Behind a strip of cleats in a nailer's magazine runs a pusher, drawn forward by a spring with 3 to 16 N. It has to feed the very last cleat.

Origin: rear face of the shear plate, x to the rear; y up from the nose corner.

The rail gives a head space 11.8 wide from y = 62 to 65.5, then a slot 3.6 wide down to y = 44. Below that the body's slot is 6.4 wide and open at the bottom, y = 27. The plate's window has the same T shape: 11 wide for heads, 4.6 below. The last cleat's rear face lies 2.2 inside it.

A spring hook grips the rear end at y = 47, on a web of at most 3 mm, and reaches 23 ahead of that end. With the magazine empty, the hook's front must be at x = 300 or more, to keep 3 N and clear the body. 4,000 a year, in sawdust.

One section serves the whole length, so the pusher is sawn from an extruded 6063-T6 profile. Hard anodising, 30 µm, protects it where it slides on the steel rail.

The head is 9 mm wide and 2.9 mm high and hangs on the rail's lips. The web is 2.6 mm, free in the 3.6 mm slot and thin enough for the hook. The foot is 5.6 mm wide and steadies the pusher in the body's slot.

Head and web must enter the window to press the last cleat, but something has to stop them. The foot is wider than the 4.6 mm window, so I mill it back 2.3 mm at the front. It then lands on the plate with the nose 2.3 mm inside, 0.1 mm more than the cleat needs.

Length is 330 mm. When empty, the rear end is at x = 327.7 and the hook's front at about 305, so the spring still pulls with 3 N.

CAD program (CadQuery, mm):

```python
"""Pusher. Its foot is cut back, and stops on the shear plate when the magazine is empty.

Here x starts at the pusher's front end, which then lies 2.3 inside the plate's rear face; y is up from the nose corner.
"""

import cadquery as cq

CLEAT_T = 1.6
SHEAR_T = 3.8
RAIL_TOP = 65.5
RAIL_LIP = 62
PUSHER_L = 330
WEB_T, FOOT_TOP = 2.6, 39
PUSHER_NOSE, NOSE_R = SHEAR_T - CLEAT_T + 0.1, 3.5  # head and web pass the window and press the last cleat home
MAG_LOW = 27

# one side of the section, as (y, z)
half = [
    (RAIL_TOP - 0.5, 4.5),
    (RAIL_LIP + 0.1, 4.5),
    (RAIL_LIP + 0.1, WEB_T / 2),
    (FOOT_TOP, WEB_T / 2),
    (FOOT_TOP - 1.5, 2.8),
    (MAG_LOW, 2.8),
]

pusher = (
    cq.Workplane("YZ")
    .polyline(half + [(y, -z) for y, z in half[::-1]])
    .close()
    .extrude(PUSHER_L)
    .edges("|X and (not (>Y or <Y))")
    .fillet(0.5)
    .edges("|X and >Y")
    .fillet(0.6)
    .edges("|X and <Y")
    .fillet(0.8)
)

foot_cut = (
    cq.Workplane("XY")
    .center(PUSHER_NOSE - 20 / 2, FOOT_TOP + NOSE_R - 30 / 2)
    .rect(20, 30)
    .extrude(5, both=True)
    .edges("|Z")
    .fillet(NOSE_R)
)

result = pusher.cut(foot_cut)
```
